Two small compression springs press a latch and a hook down in a switch mechanism. This part is their fixed upper seat, between two upright steel plates.

Datum: x = 0 at the left plate's inner face, y = 0 at the operating shaft's axis with the rear positive, z = 0 at the same axis.

- The right plate's inner face is at x = 90. At the seat's height both plates end at y = 35.
- Both springs are 11 in outside diameter and stand upright, their top ends at z = 123. The latch spring is at x = 36, y = 12; the hook spring at x = 58, y = 51.
- Each pushes up with 30 N at most, and must not wander sideways as its lower end swings.
- Room: a beam lies above at z = 155, and the switch's mounting face is at y = 64.

The mechanism works indoors, with dust and now and then condensation, for 1,000 operations. We need 1,200 a year.

Thirty newtons per spring is next to nothing, so position decides this part and strength doesn't. A piece of 60 x 8 flat bar in S235, sawn to 90 mm, fills the gap between the plates. It is welded to both and powder coated with the frame.

The bar runs from y = 0 to 60. That covers both springs and stays 4 mm inside the mounting face. The plates end at y = 35, so the hook spring sits 16 mm behind them, on a part of the bar that overhangs. At this load 8 mm of steel carries that easily.

Two pockets, 11.5 in diameter and 3 deep, are milled into the underside. They hold the 11 mm springs with 0.25 mm of play all round, so the ends can't walk when latch and hook swing. The underside lies at z = 120, which puts the pocket floors at the required 123 and leaves 5 mm of steel above them.

The part in CadQuery (millimetres):

```python
"""Seat bar. Seats the latch's spring and the hook's.

x = 0 lies 50 to the right of the left plate's inner face, y = 0 at the operating shaft's axis; z = 0 is the bar's underside, 120 above that axis.
"""

import cadquery as cq

BEARING_X, BEARING_T = (-55, 49, 145), 6  # left faces, from the switch's middle, and thickness of three upright plates; the bar lies between the last two
UNIT_X = 105
LATCH_T = 6
LATCH_X = 88
LATCH_SPRING = (12, 68)
HOOK_SPRING = (51, 78)
SEAT_POCKET = 3
SPRING_POCKET_D = 11.5
HOOK_X = 113

bar = cq.Workplane("XY", origin=(BEARING_X[1] + BEARING_T - UNIT_X, 0, 0)).box(
    BEARING_X[2] - BEARING_X[1] - BEARING_T, 60, 8, centered=False
)

pockets = (
    cq.Workplane("XY")
    .pushPoints([(LATCH_X + LATCH_T / 2 - UNIT_X, LATCH_SPRING[0]), (HOOK_X - UNIT_X, HOOK_SPRING[0])])
    .circle(SPRING_POCKET_D / 2)
    .extrude(SEAT_POCKET)
)

result = bar.cut(pockets)
```
